Each gear hobbing machine is delivered with one cutter, for the test gear and the customer's first jobs.

- It cuts module 8 gears with a 20° pressure angle in steel. The machine's gearing is set for one tooth per cutter turn, with a right-hand thread.
- It fits a 40 mm arbor with a key 10 mm wide and 125 mm long that stands 3 mm proud, and is clamped endwise between spacers 60 mm in outside diameter.
- The machine has room for 250 mm of diameter and 300 mm of length.
- Speed about 48 rpm, with flood coolant; cutting force up to 12 kN.
- It must be possible to resharpen it without changing the tooth form.
- 20 a year.

One tooth per turn means a single-start thread. Square to the thread its teeth must stand π × 8 = 25.13 mm apart. It climbs at 3.5° on its pitch diameter of 130 mm, so the lead is 25.13 / cos 3.5° = 25.18 mm, and the tooth profile is stretched along the axis alike. With a lead of 25.13 mm the teeth would stand 0.05 mm too close for module 8. I make the hob 150 mm in diameter and 140 mm long, well inside the room. At 48 rpm the tips cut at π × 0.15 × 48 = 23 m/min, which suits high-speed steel.

Ten straight gashes divide the thread. Each tooth is 20 mm deep, against the 18 mm that module 8 needs. The corners of its tip are rounded to 2 mm, as sharp ones would wear first and notch the gear's root. Its land takes 22° and falls 5 mm behind the cutting face, in a spiral of 0.227 mm per degree, alike at every point of the profile and on the floor between the teeth. This gives about 10° of clearance and keeps the profile's form, so that grinding the face alone resharpens it. A land that ran straight from face to heel would have 21° of clearance at the new edge and none at the heel, and halfway back the pressure angle would have grown to 20.3°.

The gash floor lies at 47 mm radius and the keyway reaches 23.5 mm, so 23.5 mm of metal remains between them. The cut turns the hob with 900 N m, or 45 kN at the key: 130 MPa on its 115 mm straight flank. Hubs of 70 mm meet the spacers. The thread is turned, the gashes and relief are milled on five axes, and the bore is ground after hardening.

The part in build123d (millimetres):

```python
"""Hob. A single-start right-hand hob; each tooth is relieved behind its cutting face, and a gash lies before it."""

from math import cos, pi, radians, sin, tan
from build123d import *

Z = Vector(0, 0, 1)
HERE = Location()
CUT = Mode.SUBTRACT


def both(half, middle=0):
    return middle - half, middle + half


def polar(radius, angle):
    return radius * cos(radians(angle)), radius * sin(radians(angle))


KEY = {35: (10, 8, 5, 3.3), 38: (10, 8, 5, 3.3), 40: (12, 8, 5, 3.3), 42: (12, 8, 5, 3.3), 50: (14, 9, 5.5, 3.8), 65: (18, 11, 7, 4.4), 80: (22, 14, 9, 5.4)}  # DIN 6885
CORNER_R = 0.5  # in the keyway
PRESSURE = radians(20)
ARBOR_D = 40
HOB_M, HOB_D, HOB_L, HOB_GASHES, HOB_RELIEF = 8, 150, 140, 10, 5
HOB_DEPTH, HOB_LAND, HOB_TIP_R = 2.5 * HOB_M, 22, 2  # of a tooth; its land in degrees
HOB_KEY = (10, 8, 5, 3.5)  # DIN 138, bore 40


def block(xs, ys, zs, r=0, along=Axis.Z, mode=Mode.ADD):
    """A block between limits; r rounds its edges along one axis."""
    (x0, x1), (y0, y1), (z0, z1) = sorted(xs), sorted(ys), sorted(zs)
    solid = Solid.make_box(x1 - x0, y1 - y0, z1 - z0, Plane((x0, y0, z0)))
    add(solid.fillet(r, solid.edges().filter_by(along)) if r else solid, mode=mode)


def outline(corners, plane=Plane.XY):
    """A sketch through corners (u, v) or (u, v, radius)."""
    with BuildSketch(plane) as sketch:
        with BuildLine():
            Polyline(*[c[:2] for c in corners], close=True)
        make_face()
        for u, v, radius in (c for c in corners if len(c) == 3):
            fillet(sketch.vertices().sort_by_distance((u, v, 0))[0], radius)
    return sketch.sketch


def turned(corners, at=HERE, mode=Mode.ADD):
    """An outline in (radius, z), revolved about the z axis of a place."""
    add(Solid.revolve(outline(corners, Plane.XZ).face(), 360, Axis.Z).moved(at), mode=mode)


def stepped(*steps, start=0, hole=0, edge=1):
    """A turned piece of steps (diameter, up to z), chamfered at both ends."""
    corners, z = [(hole / 2, start), (steps[0][0] / 2 - edge, start)], start + edge
    for d, end in steps:
        corners += [(d / 2, z), (d / 2, end)]
        z = end
    corners[-1:] = [(d / 2, z - edge), (d / 2 - edge, z), (hole / 2, z)]
    turned(corners)


def keyed_bore(d, span, play=0, key=None, leads=(1, 1)):
    width, _, _, depth = key or KEY[d]
    fit_bore(d + play, span, leads)
    block((0, d / 2 + depth), both((width + play) / 2), span, CORNER_R, mode=CUT)


def fit_bore(d, span, leads=(1, 1)):
    """A bore about the z axis, with a lead-in at either end."""
    (low, top), r = span, d / 2
    turned(list(dict.fromkeys([(0, low), (r + leads[0], low), (r, low + leads[0]), (r, top - leads[1]), (r + leads[1], top), (0, top)])), mode=CUT)


tip, depth, land = HOB_D / 2, HOB_DEPTH, HOB_LAND
stretch = (1 - (HOB_M / (HOB_D - depth)) ** 2) ** -0.5  # along the axis: 1 / cos of the thread's climb on its pitch diameter
lead = pi * HOB_M * stretch
flank = [(tip - h, lead / 4 + (h - depth / 2) * tan(PRESSURE) * stretch, *r) for h, *r in ((0, HOB_TIP_R), (depth + 4,))]
face = flank + [(r, -z, *rounded) for r, z, *rounded in flank[::-1]]
fall = [(HOB_RELIEF * k / 4, land * k / 4) for k in range(5)]  # an even spiral, so that grinding the face keeps the tooth's form
tooth = Solid.make_loft([outline(face, Plane.XZ).face().outer_wire().moved(Rot(0, 0, a) * Pos(-drop, 0, lead * a / 360)) for drop, a in fall])
count, step = int((HOB_L / 2 - 18) / lead * HOB_GASHES), 360 / HOB_GASHES
gash = (*fall[::2], (HOB_RELIEF + 3, land), (HOB_RELIEF + 3, step), (0, step))
floor = []
for k in range(HOB_GASHES):  # between the teeth an arc keeps within 0.01 of the spiral
    points = [polar(tip - depth - drop, step * k + a) for drop, a in gash]
    floor += [Edge.make_three_point_arc(*points[:3]), *[Edge.make_line(*ends) for ends in zip(points[2:], points[3:])]]
with BuildPart() as hob:
    stepped((70, HOB_L / 2), start=-HOB_L / 2)
    extrude(Face(Wire(floor)).moved(Pos(0, 0, 5 - HOB_L / 2)), HOB_L - 10, dir=Z)
    add([tooth.moved(Pos(0, 0, lead * k / HOB_GASHES) * Rot(0, 0, step * k)) for k in range(-count, count + 1)])
    keyed_bore(ARBOR_D, both(HOB_L / 2), key=HOB_KEY)

result = hob.part
```
